Two tapered bearings on a gearhead's output shaft must be held together lengthwise, and the same place is where oil has to be kept in. Datum: the front bearing's face, measured outward.

- The shaft has an M24 × 1.5 thread that ends 11 mm out, at a 22 mm pulley seat.
- The bearing's inner ring is 25 mm in bore and 36 mm across its rib. It pushes outward with about 1 kN. A spacer between the two bearings' inner rings sets their preload.
- A lip seal for 35 mm, outside 52 mm, lies from 1.5 to 8.5 mm. It is fitted last, from outside.
- The housing ends 9 mm out, so a tool can reach the part only from its front.
- The shaft turns both ways at up to 600 rpm, in dust and splashes.
- 1,500 a year.

A nut with a separate seal ring would need more length than there is. I let the nut's outside be the seal's track: 35 mm in diameter and 10 mm long, ground for the lip. It ends 1 mm outside the housing, where a pin spanner reaches it.

Flats would cut into the track, so the nut is turned by four holes in its front face, 2.5 mm wide and 3 mm deep. The wall between thread and track is 5.5 mm. A 29.4 mm hole circle lies almost in its middle, with about 1.5 mm of metal on each side below the edge chamfer.

The shaft's run-out groove leaves 7.5 mm of M24 thread engaged, which carries 1 kN easily, so plain C45 turned from bar is strong enough. The thread is set with anaerobic locker, which keeps the nut from working loose as the shaft reverses, and oil from creeping out along the thread. The front edge is chamfered to lead the lip on, as the seal comes last. The chamfer falls only to 33.6 mm, where a 35 mm lip wants about 32 mm, and the four holes leave no room for more. So the seal must be slid on over a thin tapered sleeve. The rear edge has a larger bevel.

At 600 rpm the lip runs at only 1.1 m/s, but plain C45 is too soft for dust: it has about 200 HB, and a track in dust needs about 55 HRC. So the track is induction-hardened to at least 55 HRC, which C45 can take, and then ground, with at least 0.3 mm of hard depth left. Only a band from 2 to 5 mm out is hardened, as the lip runs about 3.3 mm out. The four holes end about 6.5 mm out, so their thin walls stay tough, and so does the thread, 5.5 mm below the track. Dust still wears the lip itself, so the seal should be watched for leaks.

CAD program (FreeCAD, mm):

```python
"""Bearing nut. It clamps the output bearings' cones on their spacer, and the lip seal runs on it.

z = 0 is the nut's front face, 10 mm out from the front bearing's face, and z runs inward to the bearing.
"""

import math
import FreeCAD as App
import Part
from FreeCAD import Vector

pilot_h = 18
seal = (35, 52, 7)
nut_holes = (2.5, 30, 73)
bearing_z = (-9, 31)
nut_thread = (24, 1.5)


def polar(r, angle):
    return r * math.cos(math.radians(angle)), r * math.sin(math.radians(angle))


def circle_of(d, count, start=0):
    return [polar(d / 2, start + 360 * k / count) for k in range(count)]


def hole(x, y, d, depth, point=140):
    """The solid that a drilled hole takes out, from z = 0 inward."""
    tip = d / 2 * math.tan(math.radians(90 - point / 2))
    drilled = Part.makeCylinder(d / 2, depth, Vector(x, y, 0))
    return drilled.fuse(Part.makeCone(d / 2, 0, tip, Vector(x, y, depth)))


NUT_L = bearing_z[0] + pilot_h + 1
NUT_HOLES = [hole(x, y, nut_holes[0], 3) for x, y in circle_of(nut_holes[1] - 0.6, 4, 180 - nut_holes[2])]

# the track is induction-hardened to 55 HRC from z = 5 to 8, then ground
r = seal[0] / 2
front = Part.makeCone(r - 0.7, r, 1)
track = Part.makeCylinder(r, NUT_L - 3, Vector(0, 0, 1))
back = Part.makeCone(r, r - 2, 2, Vector(0, 0, NUT_L - 2))

ring = front.multiFuse([track, back])
ring = ring.cut(Part.makeCylinder(nut_thread[0] / 2, NUT_L))
for h in NUT_HOLES:
    ring = ring.cut(h)

result = ring.removeSplitter()
Part.show(result)
```
